On each side of a robot a swinging beam carries a drive wheel behind its pivot and a castor ahead of it. Measured from the pivot axis, the wheel's fixed axle, 16 mm with 14 mm flats over 31 mm, lies 72 mm behind and 32.5 mm below, under a cap with M6 threads 15.5 mm to each side of it; the castor's arm, a plate 56 mm wide, bolts on 7 mm below the axis with M8 screws 64 and 96 mm ahead. The castor swivels 60 mm inboard of the beam's middle, and the wheel's middle lies 50 mm outboard of it. The pivot is a 16 mm shaft with two flanged bushes, 18 mm outside and 12 mm long with 1 mm flanges, in a 32.2 mm gap. Rubber stops 124 mm behind, with faces 27 and 70.5 mm below the axis, end the swing at ±6 degrees. The pivot carries 300 N, the axle 12 N m; the cap's screws are reachable only from below. 400 a year.

Axle seat and pivot bore must lie true to each other, so I mill both in one set-up from 6061. The gap, less two bush flanges and 0.2 mm of play, makes the beam 30 mm thick. That also clamps nearly the whole length of the axle's flats: 12 N m on a flat 30 × 7.7 mm presses with about 40 MPa at its edges.

The axle lies in an open saddle, 16.2 mm wide, whose sides end 0.5 mm below the upper flat, so the cap grips the axle and not the beam. Two 6.6 mm holes run down through a level underside, where the screws go in.

The nose is 22 mm deep for the castor arm's M8 threads. Even if the pivot's whole 300 N hung on the outer screw, 62 mm from the nose's root, 18.6 N m would give only 8 MPa. The castor stands 60 mm to the side, where the same 300 N would also twist the nose with 18 N m, or 5.5 MPa of shear. Together that makes about 12 MPa, still little for 6061. The tail narrows by 6 degrees above and below, so that at each end of the swing it lies flat on its rubber stop.

The part in FreeCAD (millimetres):

```python
"""Rocker. About its pivot. The drive wheel's axle lies in the saddle, and the castor arm is screwed under the nose."""

import math
import FreeCAD as App
import Part
from FreeCAD import Vector

WALL = 2.5  # the robot's skirt, which reaches under its bottom plate
SKIRT_Z = 25
PLATE_Z = SKIRT_Z + WALL
PLATE_T = 5
PLATE_TOP = PLATE_Z + PLATE_T
CASTOR_Y = 152
CASTOR_PLATE_T = 8
CASTOR_H = 100  # total height, floor to plate top
CASTOR_PLATE_TOP = CASTOR_H + CASTOR_PLATE_T
WHEEL_D = 165
SWING = 6
AXLE_Z = WHEEL_D / 2
PIVOT_Y = -72
PIVOT_Z = 115
LEAD_IN = 0.5
ROCKER_T = 30
KEEL_R = 17
NOSE_T = 22
NOSE_W = 56
NOSE_ROOT_Y = -106
KEEL_Y = -30
KEEL_Z = 56
BROW_Y = -52
TAIL_Y = 70
SADDLE_FRONT, SADDLE_REAR, SADDLE_STEP, ROCKER_CORNER, ROCKER_FILLET = -32, 24, 7, 3, 7
ARM_SCREW_PITCH = 32
BUSH_D = 18
CAP_GAP = 0.5
CAP_SCREW_Y = 15.5
BUFFER_H = 12  # height
AXLE_D = 16
AXLE_AF = 14
CLEAR = {3: 3.4, 4: 4.5, 5: 5.5, 6: 6.6, 8: 9, 12: 12.5}  # clearance holes


def tan(degrees):
    return math.tan(math.radians(degrees))


def outline(points, x=0):
    """A polygon; a third number rounds that corner."""
    corners = [Vector(x, p[0], p[1]) for p in points]
    edges, starts, ends = [], [], []
    arcs = []
    for i, p in enumerate(points):
        corner = corners[i]
        if len(p) > 2:
            back = (corners[i - 1] - corner).normalize()
            ahead = (corners[(i + 1) % len(corners)] - corner).normalize()
            half = back.getAngle(ahead) / 2
            reach = p[2] / math.tan(half)
            middle = corner + (back + ahead).normalize() * (p[2] / math.sin(half) - p[2])
            starts.append(corner + back * reach)
            ends.append(corner + ahead * reach)
            arcs.append(Part.Arc(starts[-1], middle, ends[-1]).toShape())
        else:
            starts.append(corner)
            ends.append(corner)
            arcs.append(None)
    for i, arc in enumerate(arcs):
        if arc:
            edges.append(arc)
        edges.append(Part.LineSegment(ends[i], starts[(i + 1) % len(starts)]).toShape())
    return Part.Face(Part.Wire(edges))


AXLE_SEAT, AXLE_SLOT = AXLE_Z - AXLE_AF / 2, AXLE_D + 0.2
SADDLE_TOP, SEAT_CORNER = AXLE_SEAT + AXLE_AF - CAP_GAP, 4.2
NOSE_TOP, NOSE_Y = CASTOR_PLATE_TOP + NOSE_T, -CASTOR_Y - NOSE_W / 2
ARM_SCREW_YS = [-CASTOR_Y + s * ARM_SCREW_PITCH / 2 for s in (-1, 1)]


def on_tail(y, way):
    """A point of the tail's top (1) or underside (-1), which lies flat on its buffer at the end of the swing."""
    buffer = CASTOR_H - BUFFER_H if way > 0 else PLATE_TOP + BUFFER_H
    return y, PIVOT_Z + (buffer - PIVOT_Z) / math.cos(math.radians(SWING)) - way * (y - PIVOT_Y) * tan(SWING)


def rocker_outline():
    """Seen from the side, in y and z from the pivot."""
    w, corner, root = AXLE_SLOT / 2, ROCKER_CORNER, ROCKER_FILLET
    heel = PIVOT_Y + (KEEL_Z - on_tail(PIVOT_Y, -1)[1]) / tan(SWING)  # the keel is level under the clamp screws' heads
    points = [(NOSE_Y, CASTOR_PLATE_TOP), (NOSE_ROOT_Y, CASTOR_PLATE_TOP, root), (KEEL_Y, KEEL_Z, KEEL_R), (heel, KEEL_Z), (*on_tail(TAIL_Y, -1), corner), (*on_tail(TAIL_Y, 1), corner),
              (*on_tail(SADDLE_REAR + SADDLE_STEP, 1), root), (SADDLE_REAR, SADDLE_TOP),
              (w, SADDLE_TOP), (w, AXLE_SEAT, SEAT_CORNER), (-w, AXLE_SEAT, SEAT_CORNER), (-w, SADDLE_TOP),
              (SADDLE_FRONT, SADDLE_TOP, root), (BROW_Y, NOSE_TOP, KEEL_R), (NOSE_Y, NOSE_TOP, corner)]
    return outline([(p[0] - PIVOT_Y, p[1] - PIVOT_Z, *p[2:]) for p in points], -ROCKER_T / 2)


rocker = rocker_outline().extrude(Vector(ROCKER_T, 0, 0))
rocker = rocker.cut(Part.makeCylinder(BUSH_D / 2, ROCKER_T + 2, Vector(-ROCKER_T / 2 - 1, 0, 0), Vector(1, 0, 0)))  # H7
rims = [e for e in rocker.Edges if isinstance(e.Curve, Part.Circle) and abs(e.Curve.Radius - BUSH_D / 2) < 0.01]
rocker = rocker.makeChamfer(LEAD_IN, rims)

holes = [Part.makeCylinder(CLEAR[6] / 2, 200, Vector(0, y - PIVOT_Y, -100)) for y in (-CAP_SCREW_Y, CAP_SCREW_Y)]
holes += [Part.makeCylinder(8 / 2, 200, Vector(0, y - PIVOT_Y, -100)) for y in ARM_SCREW_YS]  # M8
rocker = rocker.cut(holes)

result = rocker
Part.show(result)
```
